Please draw the packing for the outer axle bearings of a pushing robot. It goes on the inboard face of a steel bearing stand and sets the bearing's two screws further out, since longer screws keep their tension better after knocks.

From the axle's centre: the screws lie level with it, 38 mm to each side. Each runs in a steel sleeve, 12 outside and 12 long, which takes all the clamping force. The packing holds these sleeves in place and fills the face round them. A 30 mm spacer turns with the axle through the middle. A pulley hub turns with it: its nose, 44 across, ends 15.5 mm inboard of the stand, and its flange 27 mm. The ends of the pulley's screws, on a 62 mm circle, stand 2 mm out of that flange towards the stand. The screw heads with washers take 6 mm. It's indoors and dry, but dusty. We need two a year.

The sleeves carry the clamping force, so the packing only has to hold them and stay put. Plywood is light, stiff enough and quick to rout as a one-off, holes first.

It is 12 mm thick, the same as the sleeves are long, so it sits flush without being crushed. With 6 mm of screw head and washer on top, 9 mm remains to the turning flange and 7 mm to the screw ends that stand out of it, and the packing's own face clears the hub's nose by 3.5 mm.

The sleeve holes are 12.2, which locates a 12 mm sleeve and still lets it slide in by hand. The middle hole is 36, so the 30 mm spacer turns with 3 mm of air all round.

The outline is 130 wide and 117 high, narrowing to top and bottom, with the upper corners rounded to 12. Beside each sleeve hole about 21 mm of wood remains at the level of the axle, so the edge won't split out.

The model, in build123d:

```python
"""Packing."""

from build123d import *

UNIT_BOLTS = 76
PACKING_T, PACKING_R, PACKING_HOLE = 12, 12, 36
SLEEVE_HOLE = 12.2
PACKING_OUTLINE = [(30, -50), (65, -28), (65, 4), (28, 67)]  # one half, from below


def mirrored(half):
    """A closed outline from its right half."""
    return [*half, *[(-u, v) for u, v in reversed(half)]]


def unit_bolts():
    return PolarLocations(UNIT_BOLTS / 2, 2)


with BuildPart() as packing:
    with BuildSketch() as face:
        Polygon(*mirrored(PACKING_OUTLINE), align=None)
        fillet(face.vertices().group_by(Axis.Y)[-1], PACKING_R)
    extrude(amount=PACKING_T)
    Hole(PACKING_HOLE / 2)
    with unit_bolts():
        Hole(SLEEVE_HOLE / 2)

result = packing.part
```
